- Needed: 60 a year, to close the front end of a battery housing on an underwater vehicle. No cable passes here.
- Seat: a flange 88.9 mm in outside diameter with a 67 opening. Its face O-ring groove reaches out to 75.9, and six M3 threads, 6 deep, lie on an 82.5 circle.
- One of the six screws also passes through a flat 6 mm ear on the vehicle's frame, which bears on the cap's outer face and locates the housing.
- The cap sticks to its seal and must come off without marking the sealing face.
- Loads: 1 MPa from outside. From inside, at most 0.02 MPa before a valve opens.
- Fresh and salt water. The housing sits high on the vehicle, so weight counts.

Outside pressure presses the cap onto its seal, so the plate's bending sets the thickness. Over the 67 opening, 5 mm of 6061 sees 1.25 x (33.5/5)² = 56 MPa, well under the yield of about 275. The screws hold the inner pressure, some 80 N, and squeeze the O-ring's 2.5 cord into its 1.9 deep groove. At roughly 3 N per mm, its 228 mm take some 700 N more. That makes about 130 N a screw; a stainless M3 holds over 1000, so it is ample.

The blank is laser-cut from plate and the mill drills six 3.4 holes. Both faces stay flat: one for the O-ring, whose groove is in the flange, the other for the ear.

To get it off, the outline has two tabs, 22 wide, that stand 2.5 mm proud of the flange. A blade pushes there, well outside the seal. They lie at right angles to the ear's screw, out of the frame's way, and midway between screw holes. Their corners are rounded for the hands.

The model, in CadQuery:

```python
"""Battery front cap."""

import math
import cadquery as cq

M3_CLEAR = 3.4
CAP_SCREWS = 6
BATTERY = dict(od=88.9, screw_r=41.25)
BATTERY_CAP_T, TAB_R, TAB_W = 5, 47, 22


def edge_r(edge):
    return math.hypot(edge.Center().x, edge.Center().y)


def on_tab_side(edge):
    return abs(abs(edge.Center().x) - TAB_W / 2) < 0.01


def battery_cap_blank():
    """A disc with two tabs to push it off by."""
    tabs = (
        cq.Workplane("XY")
        .circle(TAB_R)
        .extrude(BATTERY_CAP_T)
        .intersect(cq.Workplane("XY").rect(TAB_W, 3 * TAB_R).extrude(BATTERY_CAP_T))
    )
    return (
        cq.Workplane("XY")
        .circle(BATTERY["od"] / 2)
        .extrude(BATTERY_CAP_T)
        .union(tabs)
        .edges("|Z")
        .filter(lambda e: on_tab_side(e) and edge_r(e) > TAB_R - 0.1)
        .fillet(1.5)
        .edges("|Z")
        .filter(lambda e: on_tab_side(e) and edge_r(e) < BATTERY["od"] / 2 + 0.1)
        .fillet(1.6)
    )


cap = (
    battery_cap_blank()
    .faces(">Z")
    .workplane(origin=(0, 0, BATTERY_CAP_T))
    .polarArray(BATTERY["screw_r"], 0, 360, CAP_SCREWS)
    .hole(M3_CLEAR)
)

result = cap
```
